A delivery box on a robot's back has a door that folds down by 180°. We need the moving half of its hinge, joined to the door. From the middle of the hinge axis, fixed knuckles of 20 mm diameter stand from 95 to 120 mm out on each side, and a 4 mm steel pin reaches inward from each to 80 mm. The door's lower edge is 11 mm above the axis. The inner face of its raised panel is 3.5 mm inboard of the axis, and about 170 mm of its width is flat. Below the axis the box's opening ends at 11 mm. The door weighs about 0.2 kg; the most the hinge sees is a tug against the 45 N magnet that keeps the door shut. The hinge is in plain view, indoors. Sixty a year.

What guests see is a plain round bar between two knuckles, so barrel and leaf are one piece, printed in resin, sanded and painted like the door. At 60 a year a mould has little to do.

The barrel is 18 mm across, 1 mm less in radius than the knuckles, and clears the opening's edge by 2 mm. It is 189 mm long, which leaves 0.5 mm at each knuckle.

Blind bores of 4.4 mm in its ends turn on the 4 mm pins, with 14.5 mm of engagement. Even 45 N on the two pins is only 45 / (2 × 4 × 14.5) = 0.4 MPa.

The leaf is 152 mm wide, 5 mm thick and rises 36 mm from the axis. Its face lies 3.65 mm inboard of the axis, which leaves 0.15 mm for adhesive. It overlaps the door by 25 mm, so some 3,800 mm² are bonded and no screw shows.

The part in build123d (millimetres):

```python
"""Hinge barrel. About the hinge's axis, x; its leaf is bonded behind the door's raised panel."""

from build123d import *

WALL = 3  # vacuum-formed covers
BOND = 0.15  # glue line
BOX_BACK, BOX_RIB = 206, 6
HINGE_D = 20
HINGE_X = (95, 120)
HINGE_Y = BOX_BACK + BOX_RIB + 0.5  # just outside the raised panel, so that the door folds flat on the box
CUT = Mode.SUBTRACT
X = Vector(1, 0, 0)
FAR = 2000


def box(x=(-FAR, FAR), y=(-FAR, FAR), z=(-FAR, FAR)):
    """A block between limits; a side that is left off is endless."""
    (x0, x1), (y0, y1), (z0, z1) = sorted(x), sorted(y), sorted(z)
    return Solid.make_box(x1 - x0, y1 - y0, z1 - z0, Plane((x0, y0, z0)))


def both(half):
    return (-half, half)


def rod(d, start, way, length):
    return Solid.make_cylinder(d / 2, length, Plane(Vector(start), z_dir=Vector(way)))


face = BOX_BACK + BOX_RIB - WALL - BOND - HINGE_Y
with BuildPart() as barrel:
    add(rod(HINGE_D - 2, (-HINGE_X[0] + 0.5, 0, 0), X, 2 * HINGE_X[0] - 1))
    add(box(both(76), (face - 5, face), (0, 36)))
    add([rod(4.4, (s * HINGE_X[0], 0, 0), X * -s, 17) for s in (1, -1)], mode=CUT)

result = barrel.part
```
